When power fails, a pin drops beside a robot's motor shaft and must catch this piece, which is clamped on the shaft by friction alone. It may slip, but it must not break.

- Shaft land: 33 mm. Friction linings 33.3 mm inside and 42 mm outside press on both faces with 330 N.
- Pin: 3.95 mm thick, parallel to the shaft, 46 mm from its axis.
- The pin must find its stop within a quarter turn, whichever way the shaft runs.
- Slip torque: 4.3 to 5.6 N m.
- Worst case: the pin drops at 2020 rpm. The piece must stay elastic.
- Room: a 100 mm bore, and 5 mm along the shaft between the motor's winding and a fixed plate, with clearance on both sides.
- Low inertia, flat faces; 6,000 a year.

Four arms at 90° answer the quarter turn, and a symmetrical star works both ways. Cut from 1.5 mm hard spring strip by laser, it needs no heat treatment that could warp its faces; tumbling takes the edges off.

The hub is 43 mm across, just past the linings, with a 33.2 mm hole that runs free on the shaft. The arms reach 47.5 mm, 1.5 mm beyond the pin's centre and 2.5 mm short of the bore.

At slip, the pin pushes with 5.6 / 0.046 = 122 N. The arms taper from 9 mm at the hub to 2 mm at the tip, so bending is spread along them instead of gathering at the root: it peaks near 190 MPa, about 37 mm out. R8 fillets ease the roots.

A drop at full speed is far harsher. I estimate about 1000 MPa, which hard strip should bear, but it has to be tested.

CAD program (FreeCAD, mm):

```python
"""Large brake star."""

import FreeCAD as App
import Part
from FreeCAD import Vector
from math import hypot


STAR_T, STAR_ARMS, STAR_TIP_W, STAR_TIP_R = 1.5, 4, 2, 0.8


class Sizes:
    """A set of named sizes."""

    def __init__(self, stator_r, shaft_r, star_root_w, star_fillet):
        self.star_root_w = star_root_w
        self.star_fillet = star_fillet
        self.brake_r = shaft_r + 1.5
        self.pin_r = stator_r - 4


LARGE = Sizes(stator_r=50, shaft_r=15, star_root_w=9, star_fillet=8)


def upright_edges(shape, r_min, r_max):
    """The edges along z whose distance from the axis is between r_min and r_max."""
    return [e for e in shape.Edges
            if e.BoundBox.ZLength > STAR_T / 2
            and r_min < hypot(e.CenterOfMass.x, e.CenterOfMass.y) < r_max]


def make_brake_star(j):
    """Held on the shaft by friction only: it slips before the gear is overloaded.
    Its arms taper out of wide fillets, so that they spring evenly and stay elastic when a loss of power drops the pin at full speed."""
    hub_r, tip_r = j.brake_r + 5, j.pin_r + 1.5
    heel_w = j.star_root_w + (j.star_root_w - STAR_TIP_W) * hub_r / (tip_r - hub_r)
    outline = Part.makePolygon([
        Vector(0, -heel_w / 2, 0),
        Vector(tip_r, -STAR_TIP_W / 2, 0),
        Vector(tip_r, STAR_TIP_W / 2, 0),
        Vector(0, heel_w / 2, 0),
        Vector(0, -heel_w / 2, 0),
    ])
    arm = Part.Face(outline).extrude(Vector(0, 0, STAR_T))
    arms = [arm.rotated(Vector(0, 0, 0), Vector(0, 0, 1), i * 360 / STAR_ARMS) for i in range(STAR_ARMS)]
    star = Part.makeCylinder(hub_r, STAR_T).multiFuse(arms).removeSplitter()
    star = star.makeFillet(j.star_fillet, upright_edges(star, hub_r - 0.01, hub_r + 0.01))
    star = star.makeFillet(STAR_TIP_R, upright_edges(star, tip_r, tip_r + 1))
    return star.cut(Part.makeCylinder(j.brake_r + 0.1, STAR_T))


result = make_brake_star(LARGE)
Part.show(result)
```
